Inside each finger of a robot hand, a link makes the fingertip curl as the finger closes.

- It joins two 2.5 mm pins, 58.7 mm apart between centres, and must turn freely on both.
- It runs in slots 2.6 mm wide in the finger's parts.
- The finger's hinge pins, 3 mm in diameter, pass near each end. With the finger straight, their centres are 5.9 mm from the line between the link's pins, one on either side of it. With the finger closed, the fingertip's hinge pin is only 4.0 mm from that line.
- It carries up to 200 N, mostly as a push when the fingertip presses on a handle.
- It gets wet and muddy, and can't be greased in use.
- Ten per robot, 200 a year.

A push of 200 N on a thin strip raises the question of buckling. In 2 mm stainless steel 304, 4 mm wide, the strip buckles at pi² x 193,000 x 2.67 / 58.7² = 1,470 N, seven times the load. The steel stands the wet without paint, which would rub off in the slot.

At 2 mm it has 0.6 mm of play in the slot. At 4 mm wide it passes the hinge pins with 2.4 mm to spare when the finger is straight, but the fingertip's pin with only 4.0 - 1.5 - 2 = 0.5 mm when the finger is closed. The play in the link's holes can use that up if the fingertip is pushed further in, so the strip can't be any wider. The ends widen to 5.6 mm eyes, so 1.4 mm of steel stays round each hole; pulled with 200 N, that section sees 36 MPa.

The outline is cut by laser. The holes are drilled in a jig, which gives them a round, smooth bore and holds their distance. At 2.8 mm they turn freely on the pins.

CAD program (CadQuery, mm):

```python
"""Finger link."""

import math
import cadquery as cq


def polar(radius, angle):
    return radius * math.cos(math.radians(angle)), radius * math.sin(math.radians(angle))


PHALANX = 58
LINK_T = 2
LINK_W = 4
LINK_EYE = 5.6
LINK_PIN = 2.5
PIN_PLAY = 0.3
LEVER = polar(8.5, 212)
ANCHOR = polar(10, 132)
LINK_L = math.dist(ANCHOR, (PHALANX + LEVER[0], LEVER[1]))
EYES = [(0, 0), (LINK_L, 0)]

link = (
    cq.Workplane("XY")
    .moveTo(LINK_L / 2, 0)
    .slot2D(LINK_L + LINK_W, LINK_W)
    .extrude(LINK_T)
    .pushPoints(EYES)
    .circle(LINK_EYE / 2)
    .extrude(LINK_T)
    .faces(">Z")
    .workplane(origin=(0, 0, 0))
    .pushPoints(EYES)
    .hole(LINK_PIN + PIN_PLAY)
)

result = link
```
